Dirt must stay out of the moving root of a robot thumb, in every position. 1,000 a year.

Datum: z up from the wrist, x toward the thumb side, palm facing −y.
- Palm: an opening in its front through (x, z) = (9, 30.6), (17, 24.6), (26.2, 24.9), (31.8, 30.8), (35.8, 42), (37, 54), (33.5, 63), (25, 65), (12.3, 60.3), (6.7, 47). Its edge is 2.5 mm thick.
- Thumb: swings 92° about a line parallel to z through x = 21, y = −18, and bends 35° about a pin at z = 45.6. With the thumb open, the pin's middle is at x = 20.1, y = −22.9, and the thumb stands 34° out from the swing axis, turned 10° toward the palm side.
- Thumb sleeve: 21.2 × 17.4 mm, corners 5.6 mm, starting 46 mm along the thumb from the bend pin. Its centre line passes 8 mm from that pin, on the thumb's outer side.
- A carrier and links move inside and may brush the cover.
- The cover may take no more than about 0.05 N·m from the swing drive.

Swing and bend together pull the cover in every direction, so I make it one skin of soft silicone from sleeve to palm. The whole length then shares the stretch. It is pressed in a mould and stripped off its core.

The wall is 1 mm on the thumb, 2 to 3 mm in the last 4 mm at the mouth, and 0.8 mm in the bellows. Two rounded folds lie in front. A third, hidden pleat with a 1 mm gap runs inward behind the thumb, nearly to the swing axis, and opens like a fan as the thumb crosses the palm. I estimate 23 % stretch along the tautest line at full swing and bend, taking about 0.05 N·m; both are to be tested.

The mouth is 0.5 mm undersize on each side, about 5 %, so it grips the sleeve. So light a grip could slip when the skin is stretched, so the mouth is also bonded to the sleeve with RTV silicone adhesive. At the palm the hem is a channel round the opening's edge, with a thin 0.6 mm lip outside and a 1.2 mm bead behind part of it. It buttons in before it is bonded.

CAD program (CadQuery, mm):

```python
"""Thumb boot. One skin from the sleeve to the palm, so that the whole of its length shares the stretch of the swing."""

import math
import cadquery as cq

SWING = cq.Location((21, -18, 0))  # the thumb's swing axis in the hand's frame
THUMB_AZIMUTH, THUMB_SPREAD = 10, 34
THUMB_OFFSET, THUMB_HEIGHT = -5, 45.6  # its base pin in the carrier's frame
BASE_PIN = (-8, -4)
CARRIER = SWING * cq.Location((0, 0, 0), (0, 0, 1), -THUMB_AZIMUTH)
ON_CARRIER = cq.Location((0, THUMB_OFFSET, THUMB_HEIGHT), (0, 1, 0), THUMB_SPREAD) * cq.Location((-BASE_PIN[0], 0, -BASE_PIN[1]))
THUMB = CARRIER * ON_CARRIER
FAR = 150
PARTING = 5
PALM_ROWS = [(13, -18.5, 19, -17, 22.8, 2, 2.1, 0), (19, -24.5, 25.2, -18.5, 24.8, 2.1, 2.3, 0), (25, -29, 30.8, -19.4, 26.3, 2.4, 2.6, 0),
             (32, -32.4, 35, -19.8, 27.5, 2.7, 2.9, 0), (42, -35.5, 38.5, -19.3, 28.6, 2.9, 3.2, 0), (55, -38.3, 40.2, -17.4, 29.2, 3, 3.3, 0.3),
             (72, -40.5, 40.9, -14, 29.3, 3.2, 3.3, 1.2), (93, -41.8, 41.1, -8.8, 28.8, 3.8, 3.3, 2), (106, -41.8, 41.1, -6.4, 28, 4.2, 3.3, 2.2),
             (118, -41.4, 40.8, -6, 26.8, 4.2, 3.3, 2.2), (130, -39.6, 39.6, -6, 24.8, 4.2, 3.3, 2.2)]
PAD_WALL = 1
COVER_WALL = 1.5
THUMB_OPENING = [(9, 30.6), (17, 24.6), (26.2, 24.9), (31.8, 30.8), (35.8, 42), (37, 54), (33.5, 63), (25, 65), (12.3, 60.3), (6.7, 47)]
FOLD_OUTLINE = [(8.6, 30), (17, 23.2), (26.7, 23.6), (33.2, 30.2), (37.2, 42), (38.7, 54), (35, 64.5), (25, 67), (11.8, 61.3), (6.2, 47)]
FOLD_ROWS = [(4, 0.98), (-4, 0.98), (-12, 1), (-18, 1.03), (-22.7, 1.01), (-26.5, 0.92), (-29.6, 0.74), (-31.3, 0.5), (-31.9, 0.25)]
FOLD_CENTRE = (22.5, 45)
FOLD_PLACE = cq.Location((28, -24.5, 49.5), (0, 1, 0), -9) * cq.Location((0, 0, 0), (0, 0, 1), 42)
FOLD_AXES = (15.5, 9.5, 22.5)
BELLOWS_WALL = 0.8
HEM_LAP, HEM_LIP, HEM_BEAD = 4.5, 0.6, (2.5, 1.2, 27)
FOLD_BLEND, FOLD_BLEND_RUN = 2.8, (6.6, 11)  # the blend from the lip into the first fold, and the points of the outline between which it runs
PLEAT, PLEAT_GAP = SWING * cq.Location((0, 0, 0), (0, 0, 1), 18), 1
PLEAT_CREASE = [(-3, 71), (4, 60.5), (8, 52), (9.6, 44), (12.5, 40.4), (22, 35)]
BOOT_WALL, BOOT_GRIP = 1, 0.5  # the mouth is stretched by 5 % onto the sleeve
BOOT_ROWS = [(-2.6, 0, 7.5, 14, 7.5, 2.2, 36, 16), (-2.2, 0, 9.5, 17.6, 10.6, 2.3, 35, 16), (-1.6, 0, 13, 19, 12.2, 2.4, 31, 14),
             (-0.8, 0, 19, 18, 12.2, 2.5, 22, 9), (-0.8, 0, 26, 16.3, 11.7, 2.6, 13, 4), (-0.8, 0, 33, 14.8, 11.2, 2.8, 6, 1),
             (-0.4, 0, 40, 13.7, 10.8, 3, 1, 0), (0, 0, 44, 12.6, 10.5, 3.4, 0, 0), (0, 0, 46.2, 12.1, 10.3, 3.6, 0, 0)]
BOOT_EDGE, BOOT_SEAM = 0.8, (0.7, 0.3)  # the round of its mouth; width and height of the bead along its middle
SLEEVE = (21.2, 17.4, 5.6)
SLEEVE_Z = (42, 67.4)


def blend(rows, knots, at):
    """The row at a place between the given ones, on curves that never overshoot them."""
    rates = [[(v - u) / (k1 - k0) for u, v in zip(a, b)] for a, b, k0, k1 in zip(rows, rows[1:], knots, knots[1:])]
    slopes = [rates[0], *([2 * p * q / (p + q) if p * q > 0 else 0 for p, q in zip(a, b)] for a, b in zip(rates, rates[1:])), rates[-1]]
    k = sum(at > knot for knot in knots[1:-1])
    h = knots[k + 1] - knots[k]
    t = (at - knots[k]) / h
    return [(1 + 2 * t) * (1 - t) ** 2 * a + t * (1 - t) ** 2 * h * p + t * t * (3 - 2 * t) * b + t * t * (t - 1) * h * q
            for a, b, p, q in zip(rows[k], rows[k + 1], slopes[k], slopes[k + 1])]


def oval(a, b, fullness, degrees):
    """A point of a superellipse."""
    c, s = math.cos(math.radians(degrees)), math.sin(math.radians(degrees))
    r = (abs(c) ** fullness + abs(s) ** fullness) ** (-1 / fullness)
    return a * r * c, b * r * s


def smooth_edge(points):
    """A smooth closed edge with its points at whole parameters."""
    return cq.Edge.makeSpline(points, periodic=True, parameters=list(range(len(points) + 1)))


def lofted(point, stations, count=24, seam=90):
    """A smooth solid through the closed sections point(station, degrees)."""
    rings = [[cq.Vector(point(s, seam + 360 * k / count)) for k in range(count)] for s in stations]
    return cq.Solid.makeLoft([cq.Wire.assembleEdges([smooth_edge(ring)]) for ring in rings])


def steps(low, high, count):
    return [low + (high - low) * k / count for k in range(count + 1)]


def palm_point(z, degrees, inset=0):
    knots = [row[0] for row in PALM_ROWS]
    row, above = blend(PALM_ROWS, knots, z), blend(PALM_ROWS, knots, z + 0.1)
    left, right, front, back = (row[i] + inset * math.hypot(1, (above[i] - row[i]) / 0.1) * (1 if i % 2 else -1) for i in range(1, 5))
    behind = math.sin(math.radians(degrees)) > 0
    x, y = oval((right - left) / 2, (back - front) / 2, row[6] if behind else row[5], degrees)
    depth = back - PARTING if behind else PARTING - front
    x, y = oval((right - left) / 2, depth, row[6] if behind else row[5], math.degrees(math.atan2(y / depth, 2 * x / (right - left))))
    return cq.Vector(x + (left + right) / 2, PARTING + y + (0 if behind else row[7] * math.exp(-((x - 3) / 18) ** 2)), z)


def palm(inset):
    """The palm's outer body, or what lies so far under its skin."""
    return lofted(lambda z, a: palm_point(z, a, inset), steps(PALM_ROWS[0][0], PALM_ROWS[-1][0], 20), 36, 80)


def folds(inset):
    """The two folds of the bellows round the thumb's root."""
    cx, cz = FOLD_CENTRE
    rings = []
    for y, size in FOLD_ROWS:
        ring = []
        for x, z in FOLD_OUTLINE:
            f = size * (1 - inset / math.hypot(x - cx, z - cz))
            ring.append(cq.Vector(cx + (x - cx) * f, y + inset * math.sqrt(max(0, 1 - size ** 2)), cz + (z - cz) * f))
        rings.append(cq.Wire.assembleEdges([smooth_edge(ring)]))
    a, b, c = (half - inset for half in FOLD_AXES)

    def second(latitude, degrees):
        size, y = oval(1, b, 2.2, latitude)
        x, z = oval(a * size, c * size, 2.3, degrees)
        return x, y, z

    return cq.Workplane(obj=cq.Solid.makeLoft(rings)).union(lofted(second, steps(-82, 82, 10), 16, 0).moved(FOLD_PLACE))


def boot_point(row, degrees, inset):
    x, y, z, a, b, fullness, tilt, roll = row
    u, v = oval(a - inset, b - inset, fullness, degrees)
    place = cq.Location((x, y, z), (0, 1, 0), tilt) * cq.Location((0, 0, 0), (1, 0, 0), roll)
    return cq.Vector((place * cq.Location((u, v, 0))).toTuple()[0])


def boot_body(inset):
    return lofted(lambda row, degrees: boot_point(row, degrees, inset), BOOT_ROWS, 24, 105)


def boot_mouth():
    def point(rise, degrees):
        out, up = oval(BOOT_EDGE, BOOT_EDGE, 2, rise)
        return boot_point(BOOT_ROWS[-1], degrees, BOOT_EDGE + 0.03 - out) + cq.Vector(0, 0, up)

    return lofted(point, steps(0, 80, 4), 24, 105)


def pleat(wall=0):
    """The gap of the hidden fold, or that gap with its walls."""
    crease = [(r - wall, z - wall / 2) for r, z in PLEAT_CREASE]
    fold = (
        cq.Workplane("XZ", origin=(0, PLEAT_GAP / 2 + wall, 0))
        .spline(crease)
        .lineTo(60, crease[-1][1])
        .lineTo(60, crease[0][1])
        .close()
        .extrude(PLEAT_GAP + 2 * wall)
    )
    return cq.Workplane(obj=fold.val().moved(PLEAT))


def boot_room():
    """The inside of the boot and its folds."""
    width, thick, radius = SLEEVE
    above = cq.Workplane(origin=(0, 0, SLEEVE_Z[0] + 1)).rect(60, 60).extrude(FAR)
    sleeve = (
        cq.Workplane(origin=(0, 0, 30))
        .rect(width - 2 * BOOT_GRIP, thick - 2 * BOOT_GRIP)
        .extrude(40)
        .edges("|Z")
        .fillet(radius - BOOT_GRIP)
    )
    tube = cq.Workplane(obj=boot_body(BOOT_WALL)).cut(above, clean=False).union(sleeve, clean=False)
    return folds(BELLOWS_WALL).union(cq.Workplane(obj=tube.val().moved(THUMB)))


def round_opening(more):
    """The front view of the thumb's opening, so much wider all round."""
    centre = cq.Vector(FOLD_CENTRE)
    return [cq.Vector(point) + (cq.Vector(point) - centre).normalized() * more for point in THUMB_OPENING]


def opening_ring(low, high, outer, inner):
    """A ring round the thumb's opening, between two depths."""
    return (
        cq.Workplane("XZ", origin=(0, high, 0))
        .spline(round_opening(outer), periodic=True, makeWire=True)
        .spline(round_opening(inner), periodic=True, makeWire=True)
        .extrude(high - low)
    )


def on_palm(x, z, inset=0):
    """The point of the palm's front that lies at this place of the front view."""
    angles = steps(200, 345, 58)
    return palm_point(z, blend([(a,) for a in angles], [palm_point(z, a, inset).x for a in angles], x)[0], inset)


def fold_blend():
    count, (first, last), rings = len(FOLD_OUTLINE), FOLD_BLEND_RUN, []
    edge = smooth_edge([cq.Vector(point) for point in FOLD_OUTLINE])
    for share in steps(0, 1, 18):
        here, ahead = (edge.positionAt((first + (last - first) * share + more) % count, mode="parameter") for more in (0, 0.01))
        out, size = (ahead - here).normalized().cross(cq.Vector(0, 0, 1)), FOLD_BLEND * (1 - 0.85 * (2 * share - 1) ** 6)
        near, far = here - out * (BELLOWS_WALL / 2), here + out * size
        corner, toe = (on_palm(p.x, p.y, -HEM_LIP + 0.15) for p in (near, far))
        top = corner - cq.Vector(0, size + 0.6, 0)
        hollow = cq.Edge.makeThreePointArc(toe, corner + (toe + top - corner * 2) * 0.35, top)
        rings.append(cq.Wire.assembleEdges([cq.Edge.makeLine(corner, toe), hollow, cq.Edge.makeLine(top, corner)]))
    return cq.Solid.makeLoft(rings)


def boot_seam():
    (width, height), end = BOOT_SEAM, BOOT_ROWS[-1][2] - BOOT_EDGE
    middle = (
        cq.Workplane("XZ", origin=(0, width / 2, 0))
        .polyline([(-40, end), (-40, 14), (-20, 2), (8, -40), (40, -40), (40, end)])
        .close()
        .extrude(width)
    )
    seam = (
        cq.Workplane(obj=boot_body(-height))
        .union(cq.Workplane(obj=folds(-height).val().moved(THUMB.inverse)))
        .intersect(middle, clean=False)
    )
    return cq.Workplane(obj=seam.val().moved(THUMB))


(reach, bead, end), wall = HEM_BEAD, PAD_WALL + COVER_WALL
lip = opening_ring(-40, -1, HEM_LAP, -0.1).intersect(palm(-HEM_LIP)).cut(palm(0))
groove = opening_ring(-41, 0, HEM_LAP, 0).cut(palm(wall))
hem = (
    opening_ring(-40, -2, reach, -BELLOWS_WALL)
    .intersect(cq.Workplane().box(end, FAR, FAR, centered=(False, True, False)))
    .intersect(palm(-HEM_LIP * 0.8))
    .cut(palm(wall + bead))
    .cut(groove)
)
leaves = pleat(BELLOWS_WALL).intersect(folds(BELLOWS_WALL / 2))
cuff = cq.Workplane(obj=boot_body(0)).union(boot_mouth())
front = cq.Workplane("XZ", origin=(0, -1.5, 0)).rect(2 * FAR, 2 * FAR).extrude(FAR)
boot = (
    folds(0)
    .intersect(front, clean=False)
    .union(fold_blend())
    .union(cq.Workplane(obj=cuff.val().moved(THUMB)))
    .union(boot_seam())
    .cut(boot_room())
    .cut(palm(-HEM_LIP / 2))
    .union(leaves)
    .cut(pleat())
    .union(lip)
    .union(hem)
)

result = boot
```
